A table-top robot of 295 g stands on two feet, and this is the right one, with three toes and their nails in view. The body's underside is flat to 42.5 mm from mid-width, where a 4.5 mm rounding leads up to its side at 47 mm, and reaches 38 mm back from its front edge; it has two 45° conical recesses, 5.6 mm wide and 1.8 mm deep, at 35 mm from mid-width and 7 mm back, and at 26 mm and 28 mm back. The foot may reach 50 mm ahead of the body and 70 mm from mid-width but must stay on its own side, and it may have to carry the full 2.9 N at a toe when the robot rocks; it is used indoors at up to 50 °C, and one is made.

Long toes keep the robot from falling on its face, so the big toe reaches about 42 mm ahead of the body, while the heel runs back under it as a broad gluing surface. If the whole weight rests on that toe, the bending at the body's front edge is 2.9 × 42 = 122 N mm. The sole is about 39 mm wide there and 3 mm thick, which gives some 2 MPa.

Two cones, 5 mm wide and 1.5 mm high, drop into the recesses and set the foot's place and direction while the glue cures.

It is filament-printed on its flat sole in ABS, which holds its shape at 50 °C. Everything shaped then faces up: the 1.5 mm rounding of the top edge, and the nails, which are elliptical pads that taper out of the toes to 1.75 mm above them.

CAD program (CadQuery, mm):

```python
"""Right foot."""

import cadquery as cq

PIP_D = 5
PIP_H = 1.5
FOOT_T, FOOT_EDGE = 3, 1.5
SOLE = [(57.5, -7.5, 3), (62.5, -8.5, 3), (65, -13, 4), (62, -17, 3), (55.5, -15.5, 0.5),  # little toe
        (61.5, -20, 4), (61.5, -26.5, 5), (54.5, -30, 6), (45.5, -23, 0.5),  # middle toe
        (51, -30.5, 10), (54, -39, 4), (47, -43.5, 7), (36.5, -38.5, 8), (32.5, -29.5, 10), (23, -18.5, 10),  # big toe and ball
        (6, 25, 14), (24, 39, 16), (42, 32, 16)]  # heel
NAILS = [(44, -34.5, 13, 9, -55), (54.5, -23.5, 9, 6, -30), (60, -13, 4.5, 4, -30)]  # x, y, length, width, direction
NAIL_H, NAIL_SLOPE = 1.75, 0.7
FOOT_PIPS = [(35, 7), (26, 28)]

outline = [(x, y) for x, y, _ in reversed(SOLE)]
sole = cq.Sketch().polygon(outline + outline[:1])
for x, y, radius in SOLE:
    sole = sole.reset().vertices(cq.selectors.NearestToPointSelector((x, y, 0))).fillet(radius)
sole.reset()

foot = cq.Workplane("XY").placeSketch(sole).extrude(FOOT_T).faces(">Z").edges().fillet(FOOT_EDGE)

for x, y, length, width, direction in NAILS:  # each nail is a pad that rises out of its toe
    nail = (
        cq.Workplane("XY", origin=(x, y, FOOT_T - FOOT_EDGE))
        .ellipse(length / 2 + NAIL_SLOPE, width / 2 + NAIL_SLOPE, rotation_angle=direction)
        .workplane(offset=FOOT_EDGE + NAIL_H)
        .ellipse(length / 2, width / 2, rotation_angle=direction)
        .loft()
    )
    foot = foot.union(nail)
foot = foot.faces(">Z").edges().fillet(NAIL_SLOPE)

pips = (
    cq.Workplane("XY", origin=(0, 0, FOOT_T))
    .pushPoints(FOOT_PIPS)
    .circle(PIP_D / 2)
    .extrude(PIP_H, taper=45)
)

result = foot.union(pips)
```
